Between a welding arm's foot and its metal base, this part keeps stray welding current out of the arm, centres the foot and holds the arm's M20 x 1.5 bulkhead plug on the axis. From that axis, the foot above is 128 mm across with a 76 mm bore, and the pad below is 166 mm across with a 40 mm bore. Four M6 bolts in 8 mm insulating sleeves pass at 0, 90, 180 and 270° on a 110 mm circle, the sleeves reaching 4 mm below the foot, and two 8 mm dowels of insulating glass-epoxy laminate pass at 45 and 210° on the same circle. The bolts clamp with about 5 kN each and must stay tight for years in dust and spatter; 300 are needed a year.

A moulded plastic would creep under the bolts and let the arm work loose. Cotton-phenolic laminate does not creep noticeably at this load: 4 x 5 kN over some 8,000 mm² is 2.5 MPa. It is turned from a round, then drilled, tapped and painted on the rim only: paint on the clamped faces would creep and slacken the bolts.

The disc is 6 mm thick, which leaves 2 mm below the 4 mm sleeves. It is 134 mm across, 3 mm wider than the foot all round. At the rim, dust must therefore bridge more than 8 mm of surface between foot and pad.

A boss 75.8 mm across and 4 mm high centres the foot's bore with 0.2 mm of play, and a bevel leads it in. The boss also gives the plug 10 mm of M20 thread instead of 6. The bolt and dowel holes are all 8.2 mm, so the dowels locate foot to pad. The clamped disc passes the arm's torque on by friction, and its holes bear none.

The part in build123d (millimetres):

```python
"""Insulator. It keeps welding current out of the arm, centres the foot and holds the arm's plug."""

import math
from build123d import *

FREE_FIT = 0.2
FOOT_BORE = 76
FOOT_CIRCLE = 110
FOOT_HOLE = 8.2
FOOT_DOWEL = 8
FOOT_DOWEL_ANGLES = (45, 210)
INSULATOR_D = 134
INSULATOR_T = 6
BASE_PLUG = 20
TOP = (Align.CENTER, Align.CENTER, Align.MAX)


def outline(points, plane=Plane.XY):
    """A sketch through corners (u, v) or (u, v, radius)."""
    with BuildSketch(plane) as sketch:
        Polygon(*[p[:2] for p in points], align=None)
        for u, v, radius in (p for p in points if len(p) > 2 and p[2]):
            fillet(sketch.vertices().sort_by_distance((u, v, 0))[0], radius)
    return sketch.sketch


def half(points):
    """The half section (r, z) of a round piece."""
    return outline(points, Plane.XZ)


def drilled(d, depth):
    Cylinder(d / 2, depth, align=TOP, mode=Mode.SUBTRACT)


def polar(r, angle):
    return r * math.cos(math.radians(angle)), r * math.sin(math.radians(angle))


def around(r, angles, z=0, flip=False):
    """Places on a circle, their Z up or down."""
    return [Pos(*polar(r, a), z) * Rot(180 * flip, 0, 0) for a in angles]


def spread(count, first=0):
    return [first + k * 360 / count for k in range(count)]


FOOT_ANGLES = spread(4)
INSULATOR_OUTSIDE = [(INSULATOR_D / 2, 0), (INSULATOR_D / 2, INSULATOR_T - 1), (INSULATOR_D / 2 - 1, INSULATOR_T), (FOOT_BORE / 2 - 0.1, INSULATOR_T), (FOOT_BORE / 2 - 0.1, INSULATOR_T + 3), (FOOT_BORE / 2 - 1.1, INSULATOR_T + 4)]

with BuildPart() as insulator:
    revolve(half([(BASE_PLUG / 2, 0), *INSULATOR_OUTSIDE, (BASE_PLUG / 2, INSULATOR_T + 4)]))
    with Locations(*around(FOOT_CIRCLE / 2, FOOT_ANGLES, INSULATOR_T)):
        drilled(FOOT_HOLE, INSULATOR_T)
    with Locations(*around(FOOT_CIRCLE / 2, FOOT_DOWEL_ANGLES, INSULATOR_T)):
        drilled(FOOT_DOWEL + FREE_FIT, INSULATOR_T)

result = insulator.part
```
